Two of a sewer crawler's four wheels turn on this axle, driven by a spur gear inside the gear case; the yearly need is 300. Measured outward from the vehicle's middle plane, the gear's hub with its 14 mm hexagon bore lies from 18.7 to 32, a 17 mm needle bearing from 32 to 45, a spacer, a 17 mm roller bearing from 48 to 60, two 20 mm lip seals from 61.5 to 71.5, and the wheel's extension seats on the end face at 83.5, in a 38 mm bore 10 deep, with two 6 mm pins at 14 mm radius and a central M8 bolt. The gear, 13.3 long, is fitted from the inner end, where the opposite axle stops 2 mm beyond the middle plane; a landing puts 1280 N on the wheel at 155, the drive gives up to 22 N·m, and grit reaches the seals.

The landing governs: at the roller bearing's middle the 17 mm journal sees 1280 × (155 − 54) / 482 = 268 MPa. Seal lips and grit also ask for a hard, rustproof surface. Hardened 420 stainless answers both, so the axle is turned, its hexagon milled, then hardened and ground.

Diameters grow outward from hexagon to 17, 20 and 38 mm, so bearings slide on from the inner end and stop on the shoulder at 60. Short ramps start the press fit and the seal lips. A hexagon drives the gear without a key, and a clip in a 12 mm groove holds it. The axle ends at 15.2, which leaves 17.2 mm to its opposite neighbour, so the 13.3 mm gear passes between them.

The flange is the drive face: its rim centres the extension, the pins take torque, and the M8 thread, 17 deep, only clamps. A 0.6 mm fillet eases the corner behind it. The corner of the bearings' shoulder at 60 has a 0.3 mm radius: the landing puts 1280 × (155 − 60) / 482 = 252 MPa there, and hardened steel cracks first at a sharp notch. The roller bearing's own chamfer clears this radius.

The model, in FreeCAD:

```python
"""Short axle. Carries a spur gear only, which passes between its end and the opposite axle's."""

import math
import FreeCAD as App
import Part
from FreeCAD import Vector

Z = Vector(0, 0, 1)
SIDES = (1, -1)
PIN_PRESS = 0.02
SEAT_PRESS = 0.008
PLAY = 0.06
LEAD_IN = 0.4
DRILL_POINT = 140
RAMP, SMALL_RAMP = (0.5, 1.5), (0.3, 1)  # a seal or a press fit starts up a ramp, so high and so long
PITCH = {1.6: 0.35, 2: 0.4, 2.5: 0.45, 3: 0.5, 4: 0.7, 5: 0.8, 6: 1, 8: 1.25, 12: 1.75}  # ISO 261
GEAR_X = (18.7, 28.7)
AXLE_CLIP = (12, 23, 1.3)
AXLE_BEARING = (17, 25, 40, 12)
AXLE_HEX, AXLE_HEX_END, AXLE_CORNERS, AXLE_TIP, AXLE_FILLET = 14, 32.3, 16, 3.5, 0.6
AXLE_TRACK, AXLE_FLANGE, AXLE_THREAD = (20, 60, 73), (38, 73, 83.5), (8, 17)
SHOULDER_FILLET = 0.3  # the roller bearing's chamfer clears it
GEAR_HUB = 21.5
DRIVE_PIN = (6, 12)
DRIVE_PIN_R = 14


def length(span):
    return span[-1] - span[-2]


def polar(radius, angle):
    return radius * math.cos(math.radians(angle)), radius * math.sin(math.radians(angle))


def turn(corners):
    """Revolves an outline of (radius, z) about the z axis."""
    points = [Vector(0, r, z) for r, z in corners]
    profile = Part.Face(Part.makePolygon(points + points[:1]))
    return profile.revolve(Vector(0, 0, 0), Z, 360)


def steps(*rounds, edge=LEAD_IN):
    """The corners of turned steps, one after the other, with a lead-in at both ends."""
    corners = [(d / 2, z) for d, *span in rounds for z in span]
    (r1, z1), (r2, z2) = corners[0], corners[-1]
    return [(r1 - edge, z1), (r1, z1 + edge), *corners[1:-1], (r2, z2 - edge), (r2 - edge, z2)]


def ramped(d, start, end, ramp=RAMP):
    """A step that begins with a ramp."""
    return (d - 2 * ramp[0], start), (d, start + ramp[1], end)


def shaft(*rounds, edge=LEAD_IN):
    return turn([(0, rounds[0][1]), *steps(*rounds, edge=edge), (0, rounds[-1][2])])


def tap(z, d, depth):
    """A blind tapped hole down from z, with the core hole running on under the thread."""
    core, core_depth = d - PITCH[d], depth + 1.6 * PITCH[d]
    point = core / 2 / math.tan(math.radians(DRILL_POINT / 2))
    return turn([(0, z), (d / 2, z), (d / 2, z - depth), (core / 2, z - depth),
                 (core / 2, z - core_depth), (0, z - core_depth - point)])


def hexagon(flats, z):
    points = [Vector(*polar(flats / math.sqrt(3), 60 * k), z) for k in range(6)]
    return Part.Face(Part.makePolygon(points + points[:1]))


def circles(shape, d, z):
    """The circular edges of a diameter at a height."""
    return [e for e in shape.Edges if isinstance(e.Curve, Part.Circle)
            and abs(e.Curve.Center.z - z) < 0.01 and abs(e.Curve.Radius - d / 2) < 0.01]


DRIVE_PINS = [(0, s * DRIVE_PIN_R) for s in SIDES]
clip = GEAR_X[0]
seat = AXLE_BEARING[0] + SEAT_PRESS

end, face, groove = clip - AXLE_TIP, AXLE_FLANGE[2], (AXLE_CLIP[0], clip - AXLE_CLIP[2] - 0.05, clip)
part = shaft((AXLE_CORNERS, end, groove[1]), groove, (AXLE_CORNERS, clip, AXLE_HEX_END),
             *ramped(seat, AXLE_HEX_END, AXLE_TRACK[1], SMALL_RAMP),
             *ramped(*AXLE_TRACK), (AXLE_FLANGE[0] - PLAY, *AXLE_FLANGE[1:]))
part = part.makeFillet(AXLE_FILLET, circles(part, AXLE_TRACK[0], AXLE_TRACK[2]))
part = part.makeFillet(SHOULDER_FILLET, circles(part, seat, AXLE_TRACK[1]))

hex_length = AXLE_HEX_END - end
around_hex = Part.makeCylinder(GEAR_HUB / 2, hex_length, Vector(0, 0, end))
around_hex = around_hex.cut(hexagon(AXLE_HEX - PLAY, end).extrude(Z * hex_length))
part = part.cut(around_hex)

part = part.cut(tap(face, *AXLE_THREAD))
for x, y in DRIVE_PINS:
    part = part.cut(Part.makeCylinder((DRIVE_PIN[0] - PIN_PRESS) / 2, length(AXLE_FLANGE), Vector(x, y, AXLE_FLANGE[1])))

result = part.removeSplitter()
Part.show(result)
```
